- Middle body of a vacuum manifold: covers one filter plate, carries another. Lifted by hand; 500 a year.
- Datum: centre of the underside, which lands on a flat 150 x 105 mm face.
- Pins: four, 4 mm, 18 high, at ±69.75, ±45.75. Locate within 0.3 mm, without jamming.
- Lower plate: 127.76 x 85.48; deck at 10.5 mm, mouths at 11, within 113 x 75. Foam lifts it 1 mm; press it down by 0.75 or more.
- Upper plate: 7.9 mm wells, 12 x 8 at 9 mm, feet 14.5 mm below its rim, clear of the lower mouths. Centre them.
- Foam, 3 mm squeezed to 2. Top: 128.5 x 86.3 (R2) to 122 x 80 (R10). Underside: 133 x 91 (R7.5) inside, 3 wide.
- Hose socket: R 1/4 taper thread, mid-back, 8 mm engaged, open to both plates' spaces.
- 101 kPa outside; 1,100 N on top. Bleach, ethanol.

I mill it from PVC plate, which bears bleach and needs no mould. The lower mouths at 11 mm and the feet above them need 25.5 mm, so it is 26 mm high.

The pocket is 10.7 mm deep, so its ceiling presses the lower plate to within 0.2 mm of its stop. A further 1 mm of relief keeps it off the mouths. The window's R6.5 corners centre the upper wells.

The pin holes are 5.4 mm wide, which allows tilt. Two diagonal ones narrow to 4.3 mm from 13 mm up and locate the collar. All four lie outside the lower foam, so they can't leak.

The port is drilled 19.5 mm deep at mid-height, where it cuts into both pocket and window.

Finger grooves 14 mm high and 2.5 mm deep run along the long sides. The back one runs out before the port, because the socket's 8 mm of thread needs the full wall.

The model, in build123d:

```python
"""Collar."""

from build123d import *

OUTLINE = (150, 105, 1)
OPENING = (110, 72, 6.5)  # its corners centre the block of wells
NEST = (128.5, 86.3, 2)  # ANSI/SLAS microplate nest
SEAT_INNER = (122, 80, 10)  # the plate gasket and its groove reach from here to the nest's outline
EDGE = 0.5
BACK = OUTLINE[1] / 2
GASKET_SUNK = 2
SKIRT_H = 18.5
NEST_DEPTH = 8  # the nest in the body below sinks the lower plate, so that only the upper plate's nozzles enter its wells
COLLAR_H, GRIP_W, GRIP_DEPTH = 26, 14, 2.5
POCKET, POCKET_DEPTH = (130, 88, 5), SKIRT_H - NEST_DEPTH + 0.2
MOUTH_ROOM, MOUTH_ROOM_DEPTH = (113, 75, 8), POCKET_DEPTH + 1  # keeps the ceiling off the wells' mouths
RIM_OUTER, RIM_INNER = (146.5, 98.5, 3.5), (133, 91, 7.5)  # groove of the collar gasket
COLLAR_PORT_Z = COLLAR_H / 2
RUN_OUT_D, RUN_OUT_X = 32, 23  # the back groove runs out on each side of the port, to leave its thread a full wall
PORT_D = 13.16
PORT_DRILL = 11.3
PORT_TAPPED = 11
PORT_DRILLED = 19.5
PIN_SPAN = (139.5, 91.5)
PIN_FREE_D, PIN_GUIDE_D, PIN_GUIDE_FROM, PIN_HOLE_DEPTH, DRILL_POINT = 5.4, 4.3, 13, 19, 118


def frame(outer, inner):
    with BuildSketch() as sketch:
        RectangleRounded(*outer)
        RectangleRounded(*inner, mode=Mode.SUBTRACT)
    return sketch.sketch


def pin_places():
    return GridLocations(*PIN_SPAN, 2, 2)


def pin_pairs():
    """The diagonal pair of pins that locates the collar, and the free pair."""
    places = pin_places().locations
    return places[::3], places[1:3]


def facing_back(y, z=0):
    return Plane((0, y, z), x_dir=(1, 0, 0), z_dir=(0, 1, 0))


upward = Rot(180, 0, 0)
with BuildPart() as collar:
    extrude(frame(OUTLINE, OPENING), amount=COLLAR_H)
    for outline, depth in ((POCKET, POCKET_DEPTH), (MOUTH_ROOM, MOUTH_ROOM_DEPTH)):
        with BuildSketch():
            RectangleRounded(*outline)
        extrude(amount=depth, mode=Mode.SUBTRACT)
    levels = collar.edges().group_by(Axis.Z)
    chamfer(levels[0] + levels[-1], EDGE)
    extrude(frame(RIM_OUTER, RIM_INNER), amount=GASKET_SUNK, mode=Mode.SUBTRACT)
    extrude(Pos(0, 0, COLLAR_H) * frame(NEST, SEAT_INNER), amount=-GASKET_SUNK, mode=Mode.SUBTRACT)
    # Finger grooves
    with BuildSketch(Plane.XY.offset(COLLAR_H / 2)):
        with Locations((0, -BACK)):
            Rectangle(OUTLINE[0], 2 * GRIP_DEPTH)
        with Locations((0, BACK - GRIP_DEPTH + RUN_OUT_D / 2)), GridLocations(OUTLINE[0] + 2 * RUN_OUT_X, 0, 2, 1):
            SlotCenterToCenter(OUTLINE[0], RUN_OUT_D)
    extrude(amount=GRIP_W / 2, both=True, mode=Mode.SUBTRACT)
    # Pin holes
    locating, free = pin_pairs()
    with Locations(*free), Locations(upward):
        Hole(PIN_FREE_D / 2, PIN_HOLE_DEPTH)
    with Locations(*locating), Locations(upward):
        Hole(PIN_FREE_D / 2, PIN_GUIDE_FROM)
    with Locations(*locating), Locations(Pos(0, 0, PIN_GUIDE_FROM) * upward):
        CounterSinkHole(PIN_GUIDE_D / 2, PIN_FREE_D / 2, PIN_HOLE_DEPTH - PIN_GUIDE_FROM, DRILL_POINT)
    with Locations(facing_back(BACK, COLLAR_PORT_Z)):
        Hole(PORT_D / 2, PORT_TAPPED)
        Hole(PORT_DRILL / 2, PORT_DRILLED)

result = collar.part
```
